We need the bracket that holds the motor of a syringe pump. The motor hangs below it with its lead screw pointing up.

Datum: rear face of the pump's upright plate, in the middle, at the height of the motor's flange; x across, y away from the plate, z up. Two countersunk M4 screws come through the plate at x ±10, z 4 and reach 10 mm past its face. The screw's axis is at y 24. The motor is 42.3 mm square, with a 22 mm pilot and M3 threads, 4.5 mm deep, on a 31 mm square. A guide rail on the plate starts at z 16, so stay below that.

The lead screw pushes down with 100 N, and 200 N at peak. The nut runs on a guide of its own, so motor and nut must be brought into line at assembly. Build rate 150 a year.

At the peak, 200 N acts 24 mm out from the plate: 4.8 N m, which the two M4 screws hold against the shelf's lower edge, 4 mm below them. That makes 1,200 N, or 600 N a screw, well within M4. A thinner shelf would shorten that lever, and at 8 mm there are just 2 mm of metal above and below the threads. So it is 8 mm, milled from 6061 plate. The threads are 12 mm deep for the 10 mm that the screws reach.

In plan it is 46 x 47 mm, slightly larger than the motor, with its two free corners rounded.

The motor's holes are wide on purpose: 22.5 mm for the 22 mm pilot and 3.6 mm for the M3 screws. The motor can shift by 0.25 mm any way until the screw runs freely in the nut, and is then tightened from above. M3 x 12 screws enter its threads by 4 mm.

CAD program (FreeCAD, mm):

```python
"""Pump shelf. Here y starts at the front face of the upright plate, which is 6 thick: 6 more than the brief's y."""

import FreeCAD as App
import Part
from FreeCAD import Vector

UP = Vector(0, 0, 1)
DOWN = Vector(0, 0, -1)
FRONT = Vector(0, -1, 0)
PITCH = {3: 0.5, 4: 0.7, 5: 0.8, 6: 1.0, 8: 1.25}
CLEARANCE = {3: 3.4, 4: 4.5, 5: 5.5, 6: 6.6}


def grid(xs, ys, zs):
    """Every point with one of the given x, y and z."""
    xs, ys, zs = (v if isinstance(v, (tuple, list)) else (v,) for v in (xs, ys, zs))
    return [Vector(x, y, z) for x in xs for y in ys for z in zs]


def pair(half, middle=0):
    return (middle - half, middle + half)


def shifted(points, x=0, y=0, z=0):
    return [p + Vector(x, y, z) for p in points]


NEMA17_HOLES = 31
NEMA17_PILOT = 22
PUMP_T = 6
SHELF_T = 8
SHELF_SCREWS = grid(pair(10), 0, SHELF_T / 2)
SCREW_Y = 30
PUMP_MOTOR_SCREWS = grid(pair(NEMA17_HOLES / 2), pair(NEMA17_HOLES / 2, SCREW_Y), SHELF_T)


def block(x, y, z):
    """A box between two x, two y and two z."""
    return Part.makeBox(x[1] - x[0], y[1] - y[0], z[1] - z[0], Vector(x[0], y[0], z[0]))


def holes(shape, points, way, d, depth):
    """Holes into the face that looks that way."""
    for p in points:
        shape = shape.cut(Part.makeCylinder(d / 2, depth, p, way * -1))
    return shape


def tapped(shape, points, way, m, depth):
    """Blind threads; the drill goes three pitches further."""
    shape = holes(shape, points, way, m, depth)
    return holes(shape, points, way, m - PITCH[m], depth + 3 * PITCH[m])


shelf = block(pair(23), (PUMP_T, SCREW_Y + 23), (0, SHELF_T))
back_corners = [
    e for e in shelf.Edges
    if e.BoundBox.ZLength > SHELF_T / 2 and abs(e.CenterOfMass.y - (SCREW_Y + 23)) < 0.01
]
shelf = shelf.makeFillet(4, back_corners)
shelf = holes(shelf, [Vector(0, SCREW_Y, 0)], DOWN, NEMA17_PILOT + 0.5, SHELF_T)
shelf = holes(shelf, PUMP_MOTOR_SCREWS, UP, CLEARANCE[3] + 0.2, SHELF_T)
shelf = tapped(shelf, shifted(SHELF_SCREWS, y=PUMP_T), FRONT, 4, 12)

result = shelf
Part.show(result)
```
